When a lift platform rises out of a vehicle's deck, nobody should be able to put a hand under it. Two guards per platform, one from each long side, meet on the platform's long centreline and close the gap all round. Design one of them.

z = 0 is the platform's underside, with the datum at its centre. The platform is 1,370 × 250 mm. Directly below it lies the beam's top plate, 1,365 × 245 × 15 mm, which the guard is fixed to. The deck opening is at least 1,380 × 262 mm.

Lowered, the platform's underside is 3 mm below the deck's top, and fixed structure begins at z = −125. The lift travels 100 mm. The guard carries nothing but an occasional kick. 240 a year.

The guard has to reach the deck at full height and miss the structure when down. Raised, the deck's top is 97 mm under the platform; lowered, the first obstacle is at 125 mm. I end the guard at 115 mm. It still reaches 18 mm into the deck and stops 10 mm above the structure.

Sheet of 2 mm is enough for a kick. DC01 bends cleanly, so each guard is a laser-cut strip, 113 mm high, with two bends on the brake to make a shallow U. A closed ring couldn't be folded in one piece on a brake or slipped round the finished beam so easily.

The U fits the top plate's edge, with a 2 mm inside radius to match its corners. Outside, the pair measures 1,369 × 249 mm, just within the platform. The top edge stays 2 mm below the platform and laps the plate by 13 mm, where it is stitch-welded.

The part in build123d (millimetres):

```python
"""Apron. Half of the guard round a lift beam; raised, it still reaches into the deck, so that no hand gets under the platform.

Here z = 0 is the guard's lower edge, 115 mm below the platform's underside; x and y start at the platform's centre, and this half lies on the -y side.
"""

from build123d import *

HALF_L = 1490
TOP_FLANGE = (1365, 245, 15)
APRON_T = 2
APRON_H = 113


def keep_end(y):
    """Keeps of a plan what lies on the negative side of the line Y = -y."""
    with Locations((0, -y)):
        Rectangle(2 * HALF_L, HALF_L, align=(Align.CENTER, Align.MAX), mode=Mode.INTERSECT)


length, width = TOP_FLANGE[:2]
with BuildPart() as apron:
    with BuildSketch():
        RectangleRounded(length + 2 * APRON_T, width + 2 * APRON_T, 2 * APRON_T)
        RectangleRounded(length, width, APRON_T, mode=Mode.SUBTRACT)
        keep_end(0)
    extrude(amount=APRON_H)

result = apron.part
```
